- Upper cover of a small rangefinder head that turns on a drone's back at 180 degrees/s.
- Datum: the turning axis, at the plane where the hood meets the tray below it; y rearward.
- The tray is 22.6 mm wide and 23 mm long, with an ear on each side out to x ±15.6.
- Posts in the ears, 3.2 mm across at the top, with 1.3 mm pilot holes, end 4.7 mm above the datum at (12.8, 2.2) and (-12.8, -1.5). They take 1.7 x 5 mm thread-forming screws with 3.2 mm heads.
- Rangefinder: 17 mm wide, from 0.8 to 10.4 mm above the datum. It starts 2.8 mm behind the head's front, and its socket ends 21 mm behind it.
- A dark window, about 19.2 mm wide with rounded corners, stands in the front from 2 mm below the datum to 11.2 above. It has a flange 0.3 mm larger at the sides and bottom, which lies inside the head.
- Dry outdoor use; handled whenever the head is taken off.
- 100,000 a year.

Low mass matters on a part that keeps reversing, so the hood is a thin ABS moulding with 1.1 mm walls. It stands 12.8 mm above the joint, which clears the rangefinder by 1.3 mm inside.

The window crosses the joint, so the hood has only the upper part of its opening, cut to the same outline. The window's flange lies behind the wall and is glued there. This opening runs out at the joint and narrows slightly upward, so the mould forms it without a slide.

The rangefinder fills the middle, so the screws go into the ears. A boss comes down in each to meet the tray's post, with the screw's head sunk from above on 1.2 mm of plastic. The two screws are staggered fore and aft to match the posts. Plain 1.1 mm walls would leave the posts only 0.03 mm to spare at the ears' outer walls on each side, which is less than the mouldings vary, so some hoods would jam. A shallow hollow round each post therefore thins the wall to 1.0 mm below the boss, which leaves 0.15 mm.

The roof has a shallow groove across it, but no opening above the rangefinder. Nothing in the brief needs one, and outdoors it would let dust in behind the window.

The part in CadQuery (millimetres):

```python
"""Laser hood. The brief's datum lies at (0, -14, 91.9) here; y runs rearward and z up."""

import math
import cadquery as cq

THIN = 1.1                      # walls
CLEAR_D = 1.9
HEAD_D = 3.5
CUP_D = 5.4
GRIP = 1.2
LASER_Y = -14
HEAD_W, HEAD_L, HEAD_Z, HEAD_R = 22.6, 23, (88.3, 91.9, 104.7), 3.6     # underside, seam, top
EAR_X, EAR_Z, EAR_MEET = 15.6, (89.6, 101.2), 96.6
POST_D, POST_PLAY = 3.2, 0.15   # the tray's posts, and the room round them
EAR_SCREWS, HOOD_SEAM = [(12.8, LASER_Y + 2.2), (-12.8, LASER_Y - 1.5)], LASER_Y - 6
WINDOW_W, WINDOW_Z = 19.2, (89.9, 103.1)


def lean(height, draft):
    """How far a drafted wall leans in over that height."""
    return abs(height) * math.tan(math.radians(draft))


def symmetric(half):
    """The whole outline from its +x half, listed from front to back."""
    return [*half, *((-x, y, r) for x, y, r in reversed(half))]


def outline(sketch, corners, inset=0):
    """A closed convex wire through corners (x, y, radius), anticlockwise, moved in by inset."""
    points = [cq.Vector(c[0], c[1]) for c in corners]
    for k, corner in enumerate(corners):
        a = (points[k] - points[k - 1]).normalized()
        b = (points[(k + 1) % len(points)] - points[k]).normalized()
        turn = a.getAngle(b)
        inward = cq.Vector(-a.y - b.y, a.x + b.x).normalized()
        p = points[k] + inward * (inset / math.cos(turn / 2))
        r = max(corner[2] - inset, 0.2) if len(corner) > 2 else 0
        t = r * math.tan(turn / 2)
        start = p - a * t
        sketch = sketch.lineTo(start.x, start.y) if k else sketch.moveTo(start.x, start.y)
        if r:
            sketch = sketch.threePointArc(p + inward * (r / math.cos(turn / 2) - r), p + b * t)
    return sketch.close()


def boss(d, x, y, tip, root):
    """A boss or a pocket that is d across at its tip and grows toward its root."""
    height = abs(root - tip)
    up = cq.Vector(0, 0, math.copysign(1, root - tip))
    return cq.Workplane(obj=cq.Solid.makeCone(d / 2, d / 2 + lean(height, 0.6), height, cq.Vector(x, y, tip), up))


def ear_plan():
    return [(8, LASER_Y - 9), (EAR_X, LASER_Y - 3.2, 1.5), (EAR_X, LASER_Y + 5.3, 1.2), (8, LASER_Y + 5.3)]


def head_skin(inset=0):
    """The laser head with its ears, widest at its seam."""
    (low, seam, top), w = HEAD_Z, HEAD_W / 2
    front = outline(
        cq.Workplane("XZ", origin=(0, 10, 0)),
        symmetric([(w + 0.04, low, HEAD_R - 0.1), (w - 0.15, top, HEAD_R)]),
        inset,
    ).extrude(50)
    y0, y1 = LASER_Y - HEAD_L / 2, LASER_Y + HEAD_L / 2
    side = outline(
        cq.Workplane("YZ", origin=(-90, 0, 0)),
        [(y0 + 0.06, low - 1), (y1 - 0.06, low - 1), (y1, seam),
         (y1 - 0.15, top + 0.2, 2.5), (y0 + 0.15, top + 0.2, 1.2), (y0, seam)],
        inset,
    ).extrude(180)
    sections = [(EAR_Z[0] + inset, inset + 0.05), (seam, inset), (EAR_Z[1] - inset, inset + 0.12)]
    wires = [outline(cq.Workplane("XY", origin=(0, 0, z)), ear_plan(), i).val() for z, i in sections]
    ear = cq.Workplane(obj=cq.Solid.makeLoft(wires, True))
    return front.intersect(side).union(ear).union(ear.mirror("YZ"))


def window_plan():
    return symmetric([(WINDOW_W / 2 + 0.08, WINDOW_Z[0], 2.1), (WINDOW_W / 2 - 0.08, WINDOW_Z[1], 2.6)])


def window_opening():
    front = LASER_Y - HEAD_L / 2
    return outline(cq.Workplane("XZ", origin=(0, front + 1.6, 0)), window_plan()).extrude(3.6)


def make_laser_hood():
    below_seam = cq.Workplane("XY").box(60, 50, HEAD_Z[1] - 80, centered=False).translate((-30, -40, 80))
    hood = head_skin().cut(head_skin(THIN)).cut(below_seam).cut(window_opening())

    cup_limit = head_skin(THIN / 4)
    for x, y in EAR_SCREWS:
        cup = boss(CUP_D + 0.2, x - math.copysign(0.3, x), y, EAR_MEET, HEAD_Z[2])
        hood = hood.union(cup.intersect(cup_limit))

    # In each ear, the room for the tray's post from below, and the screw's hole from above.
    seat = EAR_MEET + GRIP
    for x, y in EAR_SCREWS:
        hood = hood.cut(boss(POST_D + 2 * POST_PLAY, x, y, EAR_MEET, HEAD_Z[1] - 1))
        hood = hood.cut(boss(HEAD_D, x, y, seat, HEAD_Z[2]))
        hood = hood.cut(cq.Workplane("XY", origin=(x, y, EAR_MEET - 1)).circle(CLEAR_D / 2).extrude(GRIP + 1))

    groove = (
        cq.Workplane("XY", origin=(0, HOOD_SEAM, HEAD_Z[2] - 0.15))
        .box(2 * HEAD_W, 0.4, 1.15, centered=(True, True, False))
    )
    return hood.cut(groove)


result = make_laser_hood()
```
